Design the third landing point of a 210 g quadcopter, which otherwise stands on two front feet. Measured on the centre plane from the craft's centre at ground level (y aft, z up), the frame has a socket 9.3 mm wide and 4.5 mm long, centred at y = 88, open downward at z = 23 and closed at z = 29.5. Its rear wall is about 2 mm thick and has a hole for a 2.2 x 6.5 mm tapping screw at z = 26.5. The battery plug is pressed down by hand at y = 59, so the ground contact must lie behind that. The push puts about 25 N on this part, more than a normal landing does, and it should give a little before the frame takes a shock. 100 a year.

The contact must lie behind the plug and give a little, which suits a leaf spring that curves forward from the socket. The root is a 9 x 4.2 mm block that fills the socket up to its roof. One cross screw passes through its whole thickness and only stops it from dropping out.

Below the socket the leaf curves down and forward to a flat sole from y = 66 to 72, and thins from 4.2 to 2.4 mm. The taper evens out the bending. With 25 N at the toe, the root sees 25 x 22 / 26.5 = 21 MPa, and the 3.3 mm knee 25 x 17.7 / 16.3 = 27 MPa. PA12 yields at around 45 MPa. The toe is rounded so that it slides over rough ground.

It is sintered in nylon powder on its side, so every layer holds the whole curve and none is peeled off by bending. The root's upper edges are chamfered 0.5 mm to find the socket.

CAD program (FreeCAD, mm):

```python
"""Tail skid. Curved leaf that thins toward its sole; a cross screw holds its root in the socket"""

import math

import FreeCAD as App
import Part
from FreeCAD import Vector

TAPPING_PILOT = 1.7
SKID_W, SKID_T, SKID_TIP_T, SKID_Y, SKID_TOP = 9, 4.2, 2.4, 88, 29.5
SKID_SOLE, SKID_KNEE = (66, 72), (85, 9.5)  # from and to; y and z of the middle of its bend
SKID_SOCKET = [(6.5, 23), (8, 27), (13, 33), (11, 35.5), (7, 31)]  # x, z of the left half
SKID_SCREW_Z = 26.5


def point(y, z):
    return Vector(-SKID_W / 2, y, z)


back, front, mouth = SKID_Y + SKID_T / 2, SKID_Y - SKID_T / 2, SKID_SOCKET[0][1]
toe, heel = SKID_SOLE
knee = point(*SKID_KNEE)
knee_t = (SKID_T + SKID_TIP_T) / 2
inner_knee = knee + Vector(0, knee_t * math.cos(math.radians(145)), knee_t * math.sin(math.radians(145)))

profile = Part.Wire([
    Part.LineSegment(point(front, mouth), point(front, SKID_TOP)).toShape(),
    Part.LineSegment(point(front, SKID_TOP), point(back, SKID_TOP)).toShape(),
    Part.LineSegment(point(back, SKID_TOP), point(back, mouth)).toShape(),
    Part.Arc(point(back, mouth), knee, point(heel, 0)).toShape(),
    Part.LineSegment(point(heel, 0), point(toe, 0)).toShape(),
    Part.Arc(point(toe, 0), point(toe - SKID_TIP_T / 2, SKID_TIP_T / 2), point(toe, SKID_TIP_T)).toShape(),
    Part.LineSegment(point(toe, SKID_TIP_T), point(heel - 1, SKID_TIP_T)).toShape(),
    Part.Arc(point(heel - 1, SKID_TIP_T), inner_knee, point(front, mouth)).toShape(),
])
skid = Part.Face(profile).extrude(Vector(SKID_W, 0, 0))
skid = skid.makeChamfer(0.5, [e for e in skid.Edges if e.CenterOfMass.z > SKID_TOP - 0.01])
skid = skid.cut(Part.makeCylinder(TAPPING_PILOT / 2, 2 * SKID_T,
                                  Vector(0, SKID_Y - SKID_T, SKID_SCREW_Z), Vector(0, 1, 0)))

result = skid
Part.show(result)
```
